This roller holds up the slack top run of a rubber track. Datum is the axis of its pin and the middle of the track.

The pin is fixed, stainless, 16 mm across, and stands between two plates whose inner faces are 32 mm apart. The belt's inner face passes 40 mm above the pin's axis. The belt's guide lugs begin 28 mm either side of the middle. Along the middle, right over the roller, the belt has a row of sprocket holes, each 22 mm wide and 28 mm long.

Belt weight is about 10 N per roller; allow 50 N when the belt whips. At full speed the belt runs at 0.84 m/s. Mud, water and grit get in, and nobody will grease it. Sixty a year.

The load is so light that the roller can run straight on its pin. At 50 N the bore sees 50 / (16.2 × 31) = 0.1 MPa, and it slides at 0.17 m/s. Acetal does that dry against stainless steel and doesn't rust, so there is no ball bearing to seal against mud.

It is turned from bar. The belt's height fixes the diameter at 80 mm. The bore is 16.2 mm, and the 0.2 mm of play lets grit and water through instead of jamming.

Over its hub the roller is 31 mm wide, which leaves 1 mm of side play between the plates. Only a small raised face, 24 mm across, can touch them. The rim stands back by another 1 mm on each side, so it doesn't rub at the large radius where drag would count most. Between its chamfers the rim is still 27 mm wide, so it bridges the belt's 22 mm holes with 2.5 mm on each side.

The part in CadQuery (millimetres):

```python
"""Carrier roller."""

import cadquery as cq

LEAD_IN = 0.5
REBOUND_D = 16
CARRIER_D = 80
CARRIER_WIDE = 31
CARRIER_PLAY = 0.2

bore, half = (REBOUND_D + CARRIER_PLAY) / 2, CARRIER_WIDE / 2
side = [
    (CARRIER_D / 2, half - 2),
    (CARRIER_D / 2 - 1, half - 1),
    (13, half - 1),
    (12, half),
    (bore + LEAD_IN, half),
    (bore, half - LEAD_IN),
]
roller = (
    cq.Workplane("XZ")
    .polyline(side + [(r, -z) for r, z in side[::-1]])
    .close()
    .revolve(360, (0, 0), (0, 1))
)

result = roller
```
